- Carries the cam follower that turns a hoist column by 90 degrees as it rises 150 mm.
- Column: 29.95 mm, hard-chromed steel. It may be drilled at the follower's height.
- Follower: 16 mm roller, 11 mm wide, starting 0.6 mm from its mounting face. Its M6 stud is 16 mm long, the first 8 mm plain.
- The follower runs in a slot through a fixed sleeve of 64 mm bore and 90 mm outside, round the column.
- Room from the follower's axis: screw heads 14.8 mm below, which don't turn; a bush 18 mm above at full lift.
- Load: lowering, the air cylinder pulls 1680 N at 6 bar and the lid weighs 736 N. The slot's steepest part turns 0.0206 rad/mm. A swing blocked there gives 2416 / 0.0206 = 117 N·m. Blocked as the turn begins, it is more, and to be tested.
- Greased, indoors.
- 20 a year.

The collar must pass 117 N·m from a small roller to a smooth column. A clamp could slip and lose the lid's direction, so an 8 mm dowel goes through collar and column. It shears at two places 30 mm apart: 117 000 / 30 / 50 mm² = 78 MPa, or 82 MPa with the 2416 N along the column, which a steel dowel bears.

I turn the collar from 304 bar, 62 mm across, 1 mm clear of the sleeve all round. At 26 mm high it clears the screw heads by 1.8 mm.

The follower sits on a flat 30 mm from the axis, so 9.6 mm of its roller's width bear in the slot. Its plain shank fits a reamed 6.01 mm seat, 8.5 mm deep, which keeps bending off the thread. The stud's tip reaches 1 mm into the column, which must have a relief there, 7 mm across and 2 mm deep, or the follower won't seat.

The 6 mm stud is the weak member: a blocked swing pushes it sideways with 117 N·m / 37 mm = 3200 N and along the column with 2416 N, together 4000 N, and may bend it, which must be tested.

CAD program (OpenSCAD, mm):

```openscad
// Cam collar.

$fn = 192;

eps = 0.01;
LEAD_IN = 0.5;

COLUMN_D = 30;
COLLAR_D = 62;
COLLAR_H = 26;
COLLAR_FLAT = 30;
ROLLER_STUD = 6;
ROLLER_SHANK = 8;
ROLLER_SEAT = [6.01, ROLLER_SHANK + 0.5];  // diameter, depth
DOWEL_SEAT = 7.98;

// A chamfer at the mouth of a bore that looks along the z axis.
module lead_in(d) {
    translate([0, 0, -LEAD_IN - eps])
        cylinder(r1 = d / 2 - eps, r2 = d / 2 + LEAD_IN + eps, h = LEAD_IN + 2 * eps);
}

// A bore that goes down from the z = 0 face of its place.
module bore(d, depth) {
    translate([0, 0, -depth])
        cylinder(d = d, h = depth + eps);
}

module collar() {
    difference() {
        cylinder(d = COLLAR_D, h = COLLAR_H, center = true);

        // flat for the roller
        translate([COLLAR_FLAT, -COLLAR_D, -COLLAR_H])
            cube([COLLAR_D - COLLAR_FLAT, 2 * COLLAR_D, 2 * COLLAR_H]);

        // column
        cylinder(d = COLUMN_D, h = COLLAR_H + 2 * eps, center = true);
        translate([0, 0, -COLLAR_H / 2])
            rotate([180, 0, 0])
                lead_in(COLUMN_D);

        // roller stud and its seat
        translate([COLLAR_FLAT, 0, 0])
            rotate([0, 90, 0]) {
                bore(ROLLER_STUD, COLLAR_FLAT);
                bore(ROLLER_SEAT[0], ROLLER_SEAT[1]);
            }

        // dowel, through both walls
        rotate([90, 0, 0])
            cylinder(d = DOWEL_SEAT, h = 2 * COLLAR_D, center = true);
    }
}

collar();
```
